Please design the second gear stage of a small drive in a toy robot's boot: one piece that takes 10:24 from the pinion behind it and drives the idler ahead.

Distances along the pin are from the gearcase's inner wall; the opposite wall is at 6.2.
- Driving pinion: nylon, 10 teeth, profile shift +0.3, from 0.2 to 2.7, its axis 8.5 behind.
- Idler: nylon, 24 teeth, profile shift -0.3, from 2.95 to 5.75, its axis 8.5 ahead. It must turn at 10/24 of your speed.
- All teeth are module 0.5, 20 degrees.
- Pin: steel, 2 mm, knurled 0.05 proud from 0.6 to 5.6. It turns with the gear.

A clutch limits the torque on this gear to 36 mN m. The walls are greased ABS. Two per toy make 200,000 a year.

Both ratios and both distances call for the same pair, so the piece has a wheel of 24 teeth and a pinion of 10 on one hub. Acetal suits it, as both mates are nylon. The mould has wire-cut teeth, and three plates, as its pin gate lies in the web, inside the ring of teeth.

Ten teeth are undercut at the root. A shift of +0.3 on the pinion makes them thicker, and -0.3 on the wheel keeps the 8.5 between axes. At 36 mN m the pinion's tooth carries 36 / 2.5 = 14.4 N over the idler's 2.8 width. That is 14.4 / (2.8 x 0.5 x 0.3) = 34 MPa, about half of what acetal bears.

The wheel is 2.0 wide and stays 0.25 inside each edge of its mate, so it misses the idler beside it. The hub, 3.6 across, and the pinion's end run 0.2 clear of the walls and take the thrust. The 1.98 bore is pressed on the knurl. The gate's stub is sunk 0.5 in a pocket in the web, clear of the wall.

The model, in CadQuery:

```python
"""Middle gear, about its pin, which lies along z. The gearcase's inner wall is at z = -8, the opposite one at z = -1.8."""

import math
import cadquery as cq

PIN_D = 2
MODULE, BACKLASH, SHIFT = 0.5, 0.1, 0.3
HUB_D, TIGHT = 3.6, 0.02  # every tight bore is pressed on a knurl, which stands 0.05 proud
BORE_D = PIN_D - TIGHT
GATE_R = 3.5
GATE_POCKET_D = 1.6
GATE_DEPTH = 0.5
Z_PINION = 10
Z_WHEEL = 24
TRACKS, TRACK_GAP = (-7.8, -5.3, -2), 0.25  # the spur gears run in two tracks between these z; the large rims keep clear of their edges


def slope(degrees):
    return math.tan(math.radians(degrees))


def rim(teeth, shift, start, end):
    """Involute teeth of 20 degrees, from start to end along z; the first points along +x."""
    pitch = MODULE * teeth / 2
    base, tip, root = pitch * math.cos(math.radians(20)), pitch + MODULE * (1 + shift) - 0.05, pitch - MODULE * (1.25 - shift)
    involute = lambda r: math.sqrt(r * r / base / base - 1) - math.acos(base / r)
    half = lambda r: (math.pi / 2 + 2 * shift * slope(20) - BACKLASH / MODULE / 2) / teeth + involute(pitch) - involute(max(r, base))
    point = lambda r, angle: (r * math.cos(angle), r * math.sin(angle))
    low = max(base, root + 0.1)
    mid = (low + tip) / 2
    outline = cq.Workplane("XY", origin=(0, 0, start)).moveTo(*point(root, -half(low)))
    for k in range(teeth):
        turn = 2 * math.pi * k / teeth
        if k > 0:
            outline = outline.lineTo(*point(root, turn - half(low)))
        outline = (
            outline.lineTo(*point(low, turn - half(low)))
            .threePointArc(point(mid, turn - half(mid)), point(tip, turn - half(tip)))
            .lineTo(*point(tip, turn + half(tip)))
            .threePointArc(point(mid, turn + half(mid)), point(low, turn + half(low)))
            .lineTo(*point(root, turn + half(low)))
        )
    return outline.close().extrude(end - start)


gate_pocket = (
    cq.Workplane("XY", origin=(GATE_R, 0, TRACKS[0] + TRACK_GAP))
    .circle(GATE_POCKET_D / 2)
    .extrude(GATE_DEPTH)
)

result = (
    cq.Workplane("XY", origin=(0, 0, TRACKS[0]))
    .circle(HUB_D / 2)
    .extrude(TRACKS[2] - TRACKS[0])
    .union(rim(Z_WHEEL, -SHIFT, TRACKS[0] + TRACK_GAP, TRACKS[1] - TRACK_GAP))
    .union(rim(Z_PINION, SHIFT, TRACKS[1] - TRACK_GAP, TRACKS[2]))
    .faces("<Z")
    .workplane()
    .hole(BORE_D)
    .edges()
    .filter(lambda e: e.geomType() == "CIRCLE" and e.IsClosed() and abs(e.radius() - BORE_D / 2) < 0.001)
    .chamfer(0.2)
    .cut(gate_pocket)
)
```
